Two bushes in line guide each 9.96 mm steel rack of a gripper, and every gripper has two racks: 12,000 bushes a year. Each sits in a 12 mm H7 hole, open to one end of the 90 mm long aluminium body. From that end face the hole starts 7 mm deep, behind a 13.3 mm wide seat whose outer part, down to 5.8 mm, belongs to a dust ring. A gear pocket begins 35 mm deep and must stay clear. The rack brings 8.7 N m of bending and slides 30 mm each way, 40 times a minute, on one filling of grease. Its toothed part, sunk below the round surface, also runs through.

A long bush lowers the pressure but brings the two centres closer together. I choose 14 mm under the collar, 15 mm in all, which puts the centres 63 mm apart. Each bush then carries 8.7 N m / 63 mm = 138 N, or 0.9 MPa over its 10 mm bore.

It is solid phosphor bronze, which runs well on greased steel and lets each pair be sized in line after pressing. The outside is 12.04 mm, for a firm grip in the hole, and a 30 degree ramp at the inner end starts it straight.

The collar, 12.9 mm wide and 1 mm thick, passes the 13.3 mm seat freely and stops on its floor. The press therefore needs no depth setting, the bush cannot creep toward the gear, and the dust ring keeps its place. Both ends of the bore are chamfered for the rack's entry.

CAD program (FreeCAD, mm):

```python
"""Rack bush. Its origin is the face of the collar that bears on the seat's floor, 7 mm below the body's end face; +Z points out of the body."""

import FreeCAD as App
import Part
from FreeCAD import Vector
from math import radians, tan

EDGE = 0.3
RAMP = 30  # degrees, wherever an edge passes a seal or a bush
RAMP_RUN = 1 / tan(radians(RAMP))  # length of a ramp for each mm of its height
GUIDE_D = 12  # H7, reamed through in one pass
RACK_SIZE = 10
RACK_BUSH_L, COLLAR_D, COLLAR_T = 14, 12.9, 1  # the length is that under the collar
BUSH_GRIP = 0.04  # of every bush in its seat


def turned(*points):
    """A turned shape about Z, from the (diameter, z) corners of its half section."""
    corners = [Vector(d / 2, 0, z) for d, z in points]
    section = Part.Face(Part.makePolygon(corners + corners[:1]))
    return section.revolve(Vector(0, 0, 0), Vector(0, 0, 1), 360)


def ramped_end(d, z, size):
    """Corners at a lower end that is led into a seal or a seat."""
    return [(d, z + size * RAMP_RUN), (d - 2 * size, z)]


d = GUIDE_D + BUSH_GRIP
bush = turned(
    # outside, from the top down
    (COLLAR_D, COLLAR_T),
    (COLLAR_D, 0),
    (d, 0),
    *ramped_end(d, -RACK_BUSH_L, EDGE),
    # bore, from the bottom up
    (RACK_SIZE + 2 * EDGE, -RACK_BUSH_L),
    (RACK_SIZE, -RACK_BUSH_L + EDGE),
    (RACK_SIZE, COLLAR_T - EDGE),
    (RACK_SIZE + 2 * EDGE, COLLAR_T),
)

result = bush
Part.show(result)
```
